We need a rib to stiffen the foot of a welding robot's pedestal. The pedestal is a mild steel tube, 324 mm across with a 10 mm wall, standing on a mild steel floor plate 460 mm square with 10 mm corner radii. Four ribs stand on the plate's diagonals, in the angle between plate and tube. A 6 mm fillet weld already runs round that angle.

Heights are from the plate's top face, radii from the tube's axis. A top plate has its underside at 385 mm. M16 nuts sit under it at radius 209 mm, directly above the ribs; leave 100 mm free below that plate for a spanner. The floor anchors are well clear, on the plate's centrelines.

The robot rocks the pedestal with up to 6 kN·m, reversing, in any direction. Assume that two opposite ribs take it all. We build 30 pedestals a year, so 120 ribs.

Tube and plate are mild steel, so the rib is S235 too and is MAG welded to both. It is a flat shape, laser-cut from 10 mm plate with no tooling to pay for at 120 a year. The thickness matches the tube's wall.

The foot reaches 130 mm out from the tube, to radius 292 mm. That leaves 29 mm to the plate's rounded corner, so the weld can run round the end. The height of 260 mm leaves 125 mm under the top plate, and the outer edge slopes inward, which gives the spanner more room below the nuts.

A 10 mm cut across the inner corner clears the existing 6 mm weld. Both tips end 12 mm wide, because a sharp point would burn away in welding.

The foot bears over 120 mm, centred at radius 232 mm. Two ribs then carry 6,000 / 0.464 = 12.9 kN each, or 11 MPa over 120 x 10 mm, which is low even for a reversing load.

The model, in FreeCAD:

```python
"""Pedestal gusset. x runs outward from the tube's outer face, at radius 162 mm; y runs up from the floor plate's top face."""

import FreeCAD as App
import Part
from FreeCAD import Vector

GUSSET_W, GUSSET_H, GUSSET_T = 130, 260, 10

points = [(10, 0), (GUSSET_W, 0), (GUSSET_W, 12), (12, GUSSET_H), (0, GUSSET_H), (0, 10)]
outline = Part.makePolygon([Vector(x, y, -GUSSET_T / 2) for x, y in [*points, points[0]]])
gusset = Part.Face(outline).extrude(Vector(0, 0, GUSSET_T))

result = gusset
Part.show(result)
```
